- The core of a soft spider leg. It holds the leg's pose and lets the user change it by hand.
- Datum: the leg's root, at the face of a steel spine; coordinates are (out, up) in mm.
- Spine: a 4.1 mm socket, 16 mm deep. An M4 set screw presses on the wire 7 mm inside the face.
- Leg: its joints are at (26, 0), (70, 11), (77, -14) and (54, -86). The foot then curves past (35, -122) to a tip at (0, -172), and tapers to 4 mm there.
- The soft material is moulded round the wire and needs about 3 mm of cover in the foot.
- The leg's own weight, its inertia in the jump and handling act on it, and water mist may reach it.
- One of this pose per figure: 100 a year.

A user should be able to bend the leg and find that it stays bent. Mild steel does that, where spring steel would return. The wire is 4 mm thick to fit the 4.1 mm socket, and zinc plated against the mist.

It follows the leg's joints in one plane, so a simple bender can make it. Each corner has an 8 mm centreline radius, twice the wire's thickness. The corners also stop the foam from turning on the wire.

At the root, 15 mm goes into the 16 mm socket. This puts the set screw near the middle of the grip and keeps the wire off the socket's floor.

At the other end the wire runs on into the foot, to about 140 mm below the root, and stops there. Further down the foot becomes too thin to cover it, and a soft tip is kinder to hands.

The part in build123d (millimetres):

```python
"""Right leg 1 wire."""

import functools
from build123d import *

WIRE = 4
WIRE_BEND = 8
WIRE_GRIP = 15
FOOT_WIRE, CURLED_FOOT_WIRE = (0.44, 0.6), (0.25,)  # the wire's last corners, as shares of the foot; it stops short of the bow where the tip curls up
LEGS = {
    "right leg 1": (-1, 0, 25, 26, (70, 11), (77, -14), (54, -86), (35, -122), (0, -172)),
    "right leg 2": (-1, 1, 0, 26, (111, 21), (127, 4), (143, -74), (131, -140), (101, -187)),
    "right leg 3": (-1, 2, 0, 26, (140, 35), (154, 12), (173, -64), (160, -146), (128, -176)),
    "right leg 4": (-1, 3, 0, 26, (146, 59), (167, 42), (201, -18), (191, -60), (170, -100)),
    "left leg 1": (1, 0, 10, 24, (56, 46), (74, 26), (73, -34), (64, -64), (46, -82)),
    "left leg 2": (1, 1, 15, 25, (43, 58), (67, 46), (68, -26), (56, -58), (18, -50)),
    "left leg 3": (1, 2, -5, 26, (57, 94), (90, 72), (132, -26), (122, -98), (77, -120)),
    "left leg 4": (1, 3, 5, 26, (122, 6), (148, -12), (152, -82), (116, -98), (52, -72)),
}


def along(a, b):
    """The plane at a whose z points to b, both in the XY plane."""
    return Plane(origin=Vector(a), x_dir=(0, 0, 1), z_dir=Vector(b) - Vector(a))


def leg_nodes(name):
    return [Vector(0, 0), Vector(LEGS[name][3], 0), *map(Vector, LEGS[name][4:])]


def foot_path(name):
    ankle, bow, tip = leg_nodes(name)[4:]
    return Edge.make_bezier(ankle, bow, bow, tip)


def wire_corners(name):
    """The wire's ends and corners; it runs on into the foot, whose tip is soft."""
    *nodes, bow, tip = leg_nodes(name)
    shares = CURLED_FOOT_WIRE if tip.Y > bow.Y else FOOT_WIRE
    return [Vector(-WIRE_GRIP, 0), *nodes[1:], *(foot_path(name) @ share for share in shares)]


@functools.cache
def leg_wire(name):
    with BuildPart() as part:
        with BuildLine() as path:
            FilletPolyline(*wire_corners(name), radius=WIRE_BEND)
        with BuildSketch(along((-WIRE_GRIP, 0), (0, 0))):
            Circle(WIRE / 2)
        sweep(path=path.wire())
    return part.part


result = leg_wire('right leg 1')
```
